Two blocks, left and right, are pushed up by air cylinders to brace a robot in a sewer. Tie them together, so that they rise as one.

Datum: midway between the cylinders, level with the blocks' tops; x right, y forward, z up.
- Each block offers a flat top from x 57 to 75 (and mirrored), y −24 to 47, with room for threads at x ±66, y 17.5 and 40.5. The cylinder's screw must stay reachable at x ±71, y 0.
- When braced, the wall bends the tie with up to 30 N m and squeezes it with about 215 N.
- A camera looks forward over the tie. With the brace up it sits at y −42, z −7 and is aimed 28° upward. Keep out of the middle of its picture.
- With the brace down, the rear end of a motor can stands ahead of the tie, at y 48, x −24 to 24, z −40 to 8. Stay behind it.

Splashed with sewage and hosed down. Three a year.

The camera decides where the tie goes. A 36 mm wide plate centred on the cylinders would show its near edge 31° up, right in the middle of the picture. Moved ahead, to y 11 to 47, the same edge appears at 15°, well below the 28° axis. The cylinder screws stay free as well. With the brace down, 1 mm is left between the front edge and the motor can, so the plate can't go further ahead.

It is a flat bar of 6061, milled to 148 × 36 × 7 mm with 3 mm corner radii. Between the blocks, 30 N m gives 30,000 / (36 × 7² / 6) = 102 MPa. Across the two countersunk holes it is about 190 MPa, against a yield of some 275.

Two M5 screws at each end, 23 mm apart, keep the blocks from twisting. They are countersunk, so nothing stands up into the view.

The part in FreeCAD (millimetres):

```python
"""Front top plate. x and y are the brief's; the blocks' tops, the brief's z = 0, lie at z = 116 here."""

import FreeCAD as App
import Part
from FreeCAD import Vector

CLEARANCE = {2: 2.4, 2.5: 2.9, 3: 3.4, 4: 4.5, 5: 5.5, 6: 6.6, 8: 9}
SUNK_HEAD = 2.24  # times the thread, ISO 10642
BRACE_CYL_LENGTH, BRACE_CYL_STAND = 130, 4
BRACE_FOOT = -34
ROD_END = BRACE_FOOT + BRACE_CYL_LENGTH + BRACE_CYL_STAND
BLOCK_Z = (ROD_END - 2, ROD_END + 16)
TOP_PLATE_HALF, TOP_PLATE_Y, TOP_PLATE_T = 74, (11, 47), 7  # the front plate stands ahead of its cylinders, under the pod camera's view
TOP_PLATE_SCREW_M = 5
TOP_PLATE_SCREWS = ((66, 17.5), (66, 40.5))


def panel(u, v, z, thickness, radius):
    """A plate with its upright edges rounded."""
    box = Part.makeBox(u[1] - u[0], v[1] - v[0], thickness, Vector(u[0], v[0], z))
    upright = [e for e in box.Edges if e.BoundBox.ZLength > thickness / 2]
    return box.makeFillet(radius, upright)


def both_sides(places):
    return list(places) + [(-x, y) for x, y in places]


def clear_for(shape, places, m, top, grip):
    """Clearance holes for sunk screws whose heads lie flush with top."""
    d = CLEARANCE[m]
    sink = (SUNK_HEAD * m - d) / 2
    for x, y in places:
        shape = shape.cut(Part.makeCylinder(d / 2, grip, Vector(x, y, top - grip)))
        shape = shape.cut(Part.makeCone(d / 2, SUNK_HEAD * m / 2, sink, Vector(x, y, top - sink)))
    return shape


plate = panel((-TOP_PLATE_HALF, TOP_PLATE_HALF), TOP_PLATE_Y, BLOCK_Z[1], TOP_PLATE_T, 3)
plate = clear_for(plate, both_sides(TOP_PLATE_SCREWS), TOP_PLATE_SCREW_M, BLOCK_Z[1] + TOP_PLATE_T, TOP_PLATE_T)

result = plate
Part.show(result)
```
